Background: a switch blade is moved by an insulating spindle that lies beside it. A pair of these parts, one on each face of the blade, holds the spindle.

Measured from the spindle's axis:

- The blade is copper, 3 mm thick. Its near edge is 16 mm away and its far edge 36 mm.
- The spindle is moulded plastic with a 19.8 mm round seat on each side. Between the seats is a flange 27 mm across and 3 mm thick, which the pair must shut in.
- If a contact is welded, a hand's 250 N on the switch's lever makes the spindle push each part with 1.0 kN, at 30 degrees to the line square to the blade's edge.
- The blade must stay tight between the pair for life.
- Dry indoor air. 24,000 a year.

Steel carries the load in thin sheet, and 24,000 a year justify a die. The lug is stamped from 1.5 mm DC01, which is soft enough to draw, and zinc-plated.

A 20 mm hole takes the spindle's seat, and the 27 mm flange overlaps it by 3.5 mm all round, so the spindle cannot come out once the pair is closed. The hole's edge is drawn into a 2.5 mm collar. The plastic then bears on 4 mm: 1008 N / (20 x 4) = 12.6 MPa, where the bare sheet would press with 34.

Two solid 4 mm steel rivets go through both lugs and the blade, 22 mm from the axis and 16 mm apart. Two are needed because the push also tries to turn the lug. The worse one takes about 1.16 kN from each lug, which is 193 MPa of bearing in the sheet. It is also 92 MPa of shear in the solid rivet. A tubular one with a 0.5 mm wall would be cheaper to close, but would see 210 MPa, about where soft steel gives way. The rivets are 12 mm long: 6 mm lies in the lugs and blade, and 6 mm forms the closing head. An orbital riveter forms it, with far less force than a straight press. The outline is drawn tight round the hole and rivets.

The model, in CadQuery:

```python
"""Lug."""

from math import acos, atan2, cos, hypot, sin
import cadquery as cq

LUG_T, LUG_R, LUG_CORNER, LUG_BORE, LUG_COLLAR = 1.5, 15, 6, 20, 2.5
LUG_RIVET, LUG_RIVETS = 4, ((-22, 8), (-22, -8))  # solid steel rivets; tubular ones would shear
CLOSE = 0.1

# The straight flanks touch the round end and the corners at the same angle.
rivet_x, rivet_y = LUG_RIVETS[0]
normal = atan2(rivet_y, rivet_x) - acos((LUG_R - LUG_CORNER) / hypot(rivet_x, rivet_y))
end_x, end_y = LUG_R * cos(normal), LUG_R * sin(normal)
corner_x = rivet_x + LUG_CORNER * cos(normal)
corner_y = rivet_y + LUG_CORNER * sin(normal)
back_x = rivet_x - LUG_CORNER

plate = (
    cq.Workplane("XY")
    .moveTo(end_x, -end_y)
    .threePointArc((LUG_R, 0), (end_x, end_y))
    .lineTo(corner_x, corner_y)
    .tangentArcPoint((back_x, rivet_y), relative=False)
    .lineTo(back_x, -rivet_y)
    .tangentArcPoint((corner_x, -corner_y), relative=False)
    .close()
    .extrude(LUG_T)
)
collar = cq.Workplane("XY").circle((LUG_BORE + LUG_T) / 2).extrude(LUG_T + LUG_COLLAR)

lug = (
    plate.union(collar)
    .faces(">Z")
    .workplane(origin=(0, 0, 0))
    .hole(LUG_BORE)
    .faces(">Z")
    .workplane(origin=(0, 0, 0))
    .pushPoints(LUG_RIVETS)
    .hole(LUG_RIVET + CLOSE)
)

result = lug
```
